- Takes the push of the actuator that rolls a carrier's load bed, and passes it to two upright tubes.
- Datum: the plane touching the tubes' backs, midway between them; x to the right, seen from behind.
- Tubes: 22 mm in diameter, at x = ±120. They are steel, and the plate is fixed to them.
- Actuator bracket: flange 64 x 84 mm and 8 thick, centred at x = 78, with four M8 bolts at 36 x 62 mm, put in from behind.
- Tilt sensor: centred at x = -70, two M4 screws 56 mm apart, also from behind.
- Load: 4.8 kN, 15° to 20° off upright, at x = 30 and 41.5 mm behind the datum.
- No access to the plate's front once it is in place.
- Outdoors. 20 a year.

The push acts behind the plate, so it twists the plate as well as bending it, and the twist decides the thickness. With 8 mm the force lies 37.5 mm behind the middle of the plate: 180 Nm. The bracket sits near the right-hand tube, which takes about 198 / 240 of that, or 148 Nm. In a strip 84 x 8 mm this makes 3 x 148,000 / (84 x 8²) = 83 MPa. A 5 mm plate would see over 200 MPa, where S355 yields in shear.

Nuts can't be reached at the front, so the holes are tapped. 8 mm gives the M8 bolts one diameter of thread, and the sensor's M4 screws more than enough.

The plate is 270 mm long, which leaves 4 mm past each tube for the weld, and 84 mm high, like the bracket's flange. It is laser-cut from S355 with 8 mm corners, and needs no folding.

The model, in build123d:

```python
"""Yoke plate, seen from behind: x to the right, y up. z = 0 is its rear face, which takes the bracket and the sensor; the brief's datum, where the tubes touch, is z = -8."""

from functools import cache
from build123d import *

ENDS = (-1, 1)
TUBE = 40
LUG_T = 8
EYE_LUG_H = 28
ROLL_EYE = (-30, 335)
BRACKET_H = 84
BRACKET_BOLTS = (36, 62)
BRACKET_Y = ROLL_EYE[0] - EYE_LUG_H - TUBE / 2
YOKE_W = 270
BED_SENSOR_Y, SENSOR_SPAN = 70, 56


def grid(dx, dy, x=0, y=0):
    return [(x + i * dx / 2, y + j * dy / 2) for i in ENDS for j in ENDS]


def pair(span, x=0, y=0):
    return [(x + i * span / 2, y) for i in ENDS]


YOKE_M8, YOKE_M4 = grid(*BRACKET_BOLTS, -BRACKET_Y), pair(SENSOR_SPAN, -BED_SENSOR_Y)


@cache
def make_yoke_plate():
    with BuildPart() as plate:
        with BuildSketch():
            RectangleRounded(YOKE_W, BRACKET_H, 8)
        extrude(amount=-LUG_T)
        with Locations(*YOKE_M8):
            Hole(4)
        with Locations(*YOKE_M4):
            Hole(2)
    return plate.part


result = make_yoke_plate()
```
